Four pivots under the nose of a pluggable module sit in notches that are open below. We need the piece that closes them, fitted after the pivots, by hand, without screws.

Dimensions are forward of the cage stop, from the centreline, and above the body's underside. The nose's underside is at -1.35, and nothing may hang below -1.9. Lever pins lie at 3.4 forward, 3.0 to 4.5 each side. Handle journals lie at 13.3 forward, 3.2 to 4.95 each side.

The nose's flanks are recessed to 6.35 each side from 0.6 to 11.0 forward, up to 7.95; stay within 6.8. Each recess has two barbs, 2.0 wide, at 2.6 and 8.3 forward, rising to 6.8 with flat tops at 7.15 up.

Ahead of 3.4 the lever swings down through this piece. It is 6.0 wide to 5.4 forward, narrowing to 2.0 at 10. The handle's crank needs 6.4 from 12.4 onward. The pins press down with about 6 N. Yearly need: 100,000.

The load is small and the room below the nose is 0.55 mm, so sheet metal fits: stainless 304, 0.4 thick, from a progressive die. Its underside lies at -1.75.

Two wings rise in the flank recesses, flush with the nose at 6.8. Four holes, 2.3 wide, drop over the barbs, whose flat tops then hold the piece up. To pass a barb each wing springs out 0.4 mm over a length of about 8: 1.5 x 193,000 x 0.4 x 0.4 / 64 = 720 MPa. Soft sheet would stay bent, so the strip is hard-rolled. The bends have an inside radius of one thickness.

The central slot begins at the pins' axis, because only the lever's front part swings down. It follows the lever with 0.3 mm each side, then opens to 6.4 for the crank. That leaves two prongs, 1.75 wide, which reach forward to 14.6 and close the journals' notches.

The part in CadQuery (millimetres):

```python
"""Latch cover."""

import cadquery as cq

PLAY = 0.05
SNAP_PLAY = 0.15
NOSE_W = 13.6
SKIRT_Z = -1.35
RECESS_Y = 0.6
RECESS_END = 11.0
BARBS_Y, BARB_W, BARB_Z, BARB_H = (2.6, 8.3), 2.0, 7.15, 0.9
WIRE = 0.9
BAIL_Y = 13.3
EAR_X = (3.2, 4.95)
EAR_END = 14.6
ROCKER_Y = 3.4
ROCKER_W = 6.0
TAIL_W = 2.0
TAIL_Y = 10.0
LATCH_T, WING_X, WING_TOP, SLOT_GAP = 0.4, NOSE_W / 2, 7.85, 0.3
WING_Y = (RECESS_Y + PLAY, RECESS_END - PLAY)
EYE_W, EYE_Z = BARB_W + 2 * SNAP_PLAY, (BARB_Z - BARB_H - SNAP_PLAY, BARB_Z + PLAY)  # the wings' holes for the barbs


def both_sides(half):
    return half + [(-x, y) for x, y in half[::-1] if x]


def rocker_slot():
    """Right half of the latch cover's slot, through which the rocker's tail and the bail's crank swing."""
    wide, narrow, crank = ROCKER_W / 2 + SLOT_GAP, TAIL_W / 2 + SLOT_GAP, BAIL_Y - WIRE
    return [(wide, ROCKER_Y), (wide, ROCKER_Y + 2), (narrow, TAIL_Y + SLOT_GAP), (narrow, crank), (EAR_X[0], crank), (EAR_X[0], EAR_END)]


def channel(half_width, bottom, radius):
    """A block between the wings' ends, up to their top, with its lower long edges rounded."""
    return (
        cq.Workplane("XY", origin=(0, rear, bottom))
        .box(2 * half_width, front - rear, WING_TOP - bottom, centered=(True, False, False))
        .edges("|Y and <Z")
        .fillet(radius)
    )


rear, front = WING_Y
tongue = cq.Workplane("XY", origin=(0, front, SKIRT_Z - LATCH_T)).box(
    2 * EAR_X[1], EAR_END - front, LATCH_T, centered=(True, False, False)
)
slot = (
    cq.Workplane("XY", origin=(0, 0, SKIRT_Z))
    .polyline(both_sides(rocker_slot()))
    .close()
    .extrude(-LATCH_T)
)
eyes = (
    cq.Workplane("YZ")
    .pushPoints([(y, (EYE_Z[0] + EYE_Z[1]) / 2) for y in BARBS_Y])
    .rect(EYE_W, EYE_Z[1] - EYE_Z[0])
    .extrude(NOSE_W, both=True)
)

result = (
    channel(WING_X, SKIRT_Z - LATCH_T, 2 * LATCH_T)
    .cut(channel(WING_X - LATCH_T, SKIRT_Z, LATCH_T))
    .union(tongue)
    .cut(slot)
    .cut(eyes)
)
```
